Design the sole of a stabiliser foot; 800 are needed a year, four to a machine. The foot hangs on a pin, which is the datum, and tips about 13° to 15° either way to lie flat on rough ground. The underside of the sole is 80 mm below the pin. Two upright lugs, each 15 mm thick and 90 mm long, are welded on top, centred under the pin, with their inner faces 44.5 mm either side of the middle. Their lower edges are 72 mm below the pin. The leg can press with up to 16 kN. While it lifts the machine, the foot slides about 32 mm over the ground, in line with the lugs. Expect concrete rubble, wet floors and reinforcing bar.

A sliding foot must not dig in, so both ends in the sliding direction turn up by 16 mm over their last 36 mm. One strip of 8 mm S235 with two shallow folds does this. The mild steel folds easily and welds directly to the lugs and to the stiffening plate that lies on it.

The sole is 224 mm long and 200 mm wide, with about 144 mm of flat between the bends. At 16 kN the ground pressure is 16,000 / (144 × 200) = 0.56 MPa. The sole overhangs the lugs' outer faces by 40.5 mm at each side. That pressure bends it with 0.56 × 40.5² / 2 = 459 N, and the stress in 8 mm plate is 43 MPa.

A stone under the very edge is another matter. The full 16 kN there would bend the rim of the 8 mm sole alone. Rubble makes this an ordinary load, as the foot tips only about its pin and can't give way sideways. The load spreads over about 2 × 40.5 = 81 mm at the lug, so the stress would be 6 × 16,000 × 40.5 / (81 × 8²) = 750 MPa, three times the 235 MPa at which S235 yields.

So the sole has a stiffening plate: 12 mm S355, 120 mm long and 190 mm wide, laid on top of the flat and welded all round, clear of the folds. Two slots let the lugs through, so they stand on the sole itself, 72 mm below the pin. Each slot leaves 2 mm round its lug, and its long sides are bevelled at 45°. Along both faces of each lug, the weld fills the plate's whole thickness from the sole up. The rim's bending so passes into the lugs and across to the middle of the plate. Joined only round its edge and at the lugs, the plate doesn't become one solid piece with the sole, so I count each as bending on its own. The stiffening plate takes 12³ / (12³ + 8³) = 77% of the load, so its stress is 0.77 × 6 × 16,000 × 40.5 / (81 × 12²) = 257 MPa, and S355 yields at 355 MPa. The sole keeps 23%, which is 0.23 × 750 = 173 MPa, and the rim holds.

CAD program (CadQuery, mm):

```python
"""Foot plate."""

import math
import cadquery as cq

BEND_R = {2: 2, 3: 3, 4: 5, 5: 6, 6: 8, 8: 10}  # inside radius for each thickness
FOOT_HALF = 100
FOOT_PIN = (1000, 80)
FOOT_LUG_IN, FOOT_LUG_T, FOOT_LUG_L = 44.5, 15, 90  # inner face from the middle, thickness, length
STIFFENER_L, STIFFENER_W, STIFFENER_T = 120, 190, 12  # S355, welded all round on top of the flat
SLOT_GAP = 2  # round each lug, for the root of its weld

t = 8
low = -FOOT_PIN[1]
top = low + t
lug_middle, slot_w, slot_l = FOOT_LUG_IN + FOOT_LUG_T / 2, FOOT_LUG_T / 2 + SLOT_GAP, FOOT_LUG_L / 2 + SLOT_GAP  # half widths and lengths

# folded sole, with its ends square to the sheet
bend = math.atan2(16, 112 - 76)
tip_x, tip_y = 112 - t * math.sin(bend), low + 16 + t * math.cos(bend)
inner_x = 76 - t * math.tan(bend / 2)
sole = (
    cq.Workplane("XY")
    .polyline([
        (-112, low + 16), (-76, low), (76, low), (112, low + 16),
        (tip_x, tip_y), (inner_x, top), (-inner_x, top), (-tip_x, tip_y),
    ])
    .close()
    .extrude(FOOT_HALF, both=True)
    .edges("|Z").edges(">>Y[1]").fillet(BEND_R[t])
    .edges("|Z").edges("<Y").fillet(BEND_R[t] + t)
)

stiffener = cq.Workplane("XY").box(STIFFENER_L, STIFFENER_T, STIFFENER_W).translate((0, top + STIFFENER_T / 2, 0))
for z in (-lug_middle, lug_middle):  # the lugs stand on the sole in these slots, bevelled for welds through the whole plate
    a, b = z - slot_w, z + slot_w
    slot = (
        cq.Workplane("YZ")
        .polyline([(top, a), (top + STIFFENER_T, a - STIFFENER_T), (top + STIFFENER_T, b + STIFFENER_T), (top, b)])
        .close()
        .extrude(slot_l, both=True)
    )
    stiffener = stiffener.cut(slot)

result = sole.union(stiffener)
```
